- Fills the space between a gantry's bridge plate and the two guide blocks that it hangs from on one rail.
- Gap: the blocks' mounting faces are 15 mm above the plate's top.
- Blocks: centred 58 mm either side of the bridge's middle; steel bodies 58 mm long and 48 wide; four M6 threads each on a 35 × 35 mm square, screwed from below through the plate.
- Plate: 200 mm along the rail.
- Load: up to 3.9 kN upwards, when the welding head works under this rail. 
- It must go back in the same place on the plate after the bridge has been taken down.
- 24 a year.

This bar sets the bridge's height, so its two faces must be flat and parallel. I mill it all over from 6061: 200 × 60 × 15 mm. The load is only pressure, 3,900 / (2 × 58 × 48) = 0.7 MPa under the blocks, and aluminium keeps the moving mass down.

The 60 mm width stands 6 mm proud of the blocks on each side, and the length matches the plate. Eight 6.6 mm holes let the blocks' screws pass straight through, so one set of screws clamps plate, saddle and blocks.

Those holes leave 0.3 mm of play all round, which would let the bar go back askew on the plate. Two 6 mm dowel holes, 180 mm apart, fix it to the plate. They lie at the far ends, just beyond the blocks' steel bodies, for the longest base.

The part in CadQuery (millimetres):

```python
"""Short saddle."""

import cadquery as cq


def pm(half, about=0):
    """Plus and minus."""
    return (about - half, about + half)


CLEARANCE = {3: 3.4, 4: 4.5, 5: 5.5, 6: 6.6, 8: 9, 10: 11, 12: 13.5}
DOWEL_D = 6
BLOCK_HOLES = [(a, b) for a in pm(17.5) for b in pm(17.5)]
BRIDGE_W = 200
SADDLE_W = 60
SADDLE_T = 15
X_BLOCKS = pm(58)
SADDLE_DOWELS = pm(90)
X_BLOCK_HOLES = [(x + a, b) for x in X_BLOCKS for a, b in BLOCK_HOLES]

result = (
    cq.Workplane("XY")
    .rect(BRIDGE_W, SADDLE_W)
    .extrude(SADDLE_T)
    # Clearance holes
    .pushPoints(X_BLOCK_HOLES)
    .circle(CLEARANCE[6] / 2)
    .cutBlind(SADDLE_T)
    .pushPoints([(x, 0) for x in SADDLE_DOWELS])
    .circle(DOWEL_D / 2)
    .cutBlind(SADDLE_T)
)
```
